- Fixed contact of an open knife switch in a toy's cell holder. It grips the blade and passes current, at most 1 A, to a cell's spring.
- Datum: the axis of a 2.4 mm eyelet that rivets it to the holder's rear wall. The seat stands 1.2 mm off the wall and reaches 3.1 mm to each side of the axis and 2.8 mm up; the floor is 2.5 mm below the axis. From 7.6 mm inboard a rib, as high off the wall and 2.3 mm up, carries the plate again; a step on it stands 9.3 mm inboard.
- The blade slides down flat on the wall, behind the jaw. It is 0.5 mm thick and 5.6 mm wide, with a bead along its middle, 0.3 mm high, 2.2 mm wide at its foot and 1.6 mm at its top. Shut and 1 mm outboard of the axis, its middle is 6.3 mm up.
- The shut blade must snap in and stay.
- The cell's spring, 8.2 mm across, is centred 4.95 mm inboard and 4.75 mm up, and pushes toward the wall with about 7 N.
- Dry, indoors. 50,000 a year.

Two jobs share this strip, backing a spring and being one, so a 1 mm slot parts them. The plate is 11.4 mm wide. It reaches 9.2 mm inboard and 5.8 mm up, and so backs the lower part of the cell's spring. Its lower edge is 0.05 mm above the floor, which stops it turning on its one eyelet.

The finger is 2.4 mm wide. It bends toward the wall to a crest 8 mm above the axis, just over the shut bead, then flares out to guide the blade in. The crest stands 0.3 mm off the wall, so the passing bead lifts it by 0.5 mm. Over 5.6 mm of free length 0.25 mm steel gives about 10 N/mm: 5 N as the bead passes. Shut, the finger rests on the bead's upper shoulder, 4.7 mm from its root, which lifts it there by 0.25 mm: at 17 N/mm some 4 N of contact, which also presses the blade down.

That peak means some 1,100 MPa at the root. Full-hard 301 may yield at 965 MPa, so the strip must be extra hard, with a yield of at least 1,250 MPa. It is stamped and bent in one die.

The plate's corners are rounded by 0.4 mm, except the two where the finger's bend starts, 5.7 mm above the axis. Rounding there would cut 0.4 mm into each side and leave 1.6 mm and two sharp nicks. The passing bead would put about 690 MPa there even before the nicks raised it, so the finger could crack. Without it the finger is 2.4 mm wide right through the bend, and the bead puts about 460 MPa there.

CAD program (FreeCAD, mm):

```python
"""Jaw. The fixed contact: a plate that backs the cell's spring, and a finger whose crest snaps over the blade's bead and holds the blade shut.
Drawn lying flat: the origin is on the eyelet's axis at the seat, X points outboard, Y up and Z away from the wall."""

from math import cos, radians, sin, tan
import FreeCAD as App
import Part
from FreeCAD import Vector

DRAFT = 0.6  # degrees, on moulded walls
SLOPE = tan(radians(DRAFT))
HOLDER_FLOOR = 1.2
CELL_D = 14.5
CELL_Z = HOLDER_FLOOR + CELL_D / 2
BLADE_T = 0.5
JAW_Z = 3.7
JAW_PAD = 1.3
JAW_T, JAW_BEND_R, JAW_R = 0.25, 1.5, 0.4
JAW_IN, JAW_OUT, JAW_TOP, FINGER_W, FINGER_SLOT, FINGER_ROOT = 9.2, 2.2, 5.8, 2.4, 1.0, 2.4  # from the eyelet
JAW_ROOT, JAW_DIP, JAW_FLARE, JAW_LIP = 5.7, 35.0, 30.0, 0.7  # flat from the eyelet, down to the crest, out to the lip
JAW_PRELOAD = 0.2  # the free crest stands this much nearer the wall than the blade's face
JAW_FOOT, JAW_DROP = JAW_Z - HOLDER_FLOOR - 0.05, CELL_Z - JAW_Z
JAW_GAP = JAW_PAD - 2 * JAW_DROP * SLOPE
JAW_FALL = JAW_GAP + JAW_PRELOAD - BLADE_T
JAW_RAMP = (JAW_FALL - (2 * JAW_BEND_R + JAW_T) * (1 - cos(radians(JAW_DIP)))) / sin(radians(JAW_DIP))
EYELET_HOLE = 2.5


def along(angle):
    """Unit vector along the finger where it rises at this angle."""
    return Vector(0, cos(radians(angle)), sin(radians(angle)))


def across(angle):
    """Unit vector through the finger's thickness where it rises at this angle."""
    return along(angle + 90)


inner = JAW_OUT - FINGER_W
corners = [(-JAW_IN, -JAW_FOOT), (JAW_OUT, -JAW_FOOT), (JAW_OUT, JAW_ROOT), (inner, JAW_ROOT), (inner, FINGER_ROOT),
           (inner - FINGER_SLOT, FINGER_ROOT), (inner - FINGER_SLOT, JAW_TOP), (-JAW_IN, JAW_TOP)]
outline = Part.makePolygon([Vector(x, y, 0) for x, y in corners + corners[:1]])
plate = Part.Face(outline).extrude(Vector(0, 0, JAW_T))
# The finger keeps its full width where its bend starts
plate = plate.makeFillet(JAW_R, [e for e in plate.Edges if abs(e.CenterOfMass.z - JAW_T / 2) < 0.01
                                 and abs(e.CenterOfMass.y - JAW_ROOT) > 0.01])
plate = plate.cut(Part.makeCylinder(EYELET_HOLE / 2, JAW_T + 2, Vector(0, 0, -1)))

# Centres of the finger's two bends
dip_centre = Vector(inner, JAW_ROOT, -JAW_BEND_R)
crest_centre = dip_centre + across(-JAW_DIP) * (2 * JAW_BEND_R + JAW_T) + along(-JAW_DIP) * JAW_RAMP
sides, roots, tips = [], [], []
for side in (0, JAW_T):
    dip = [dip_centre + across(a) * (JAW_BEND_R + side) for a in (0, -JAW_DIP / 2, -JAW_DIP)]
    crest = [crest_centre - across(a) * (JAW_BEND_R + JAW_T - side)
             for a in (-JAW_DIP, (JAW_FLARE - JAW_DIP) / 2, JAW_FLARE)]
    lip = crest[2] + along(JAW_FLARE) * JAW_LIP
    sides.append([Part.Arc(*dip).toShape(), Part.LineSegment(dip[2], crest[0]).toShape(),
                  Part.Arc(*crest).toShape(), Part.LineSegment(crest[2], lip).toShape()])
    roots.append(dip[0])
    tips.append(lip)
# Out along one side, over the tip, back along the other side and across the root
edges = (sides[0] + [Part.LineSegment(tips[0], tips[1]).toShape()]
         + sides[1][::-1] + [Part.LineSegment(roots[1], roots[0]).toShape()])
finger = Part.Face(Part.Wire(edges)).extrude(Vector(FINGER_W, 0, 0))

jaw = plate.fuse(finger).removeSplitter()
# Round the two corners of the lip
tip_y = (tips[0].y + tips[1].y) / 2
jaw = jaw.makeFillet(JAW_R, [e for e in jaw.Edges if abs(e.CenterOfMass.y - tip_y) < 0.01])

result = jaw
Part.show(result)
```
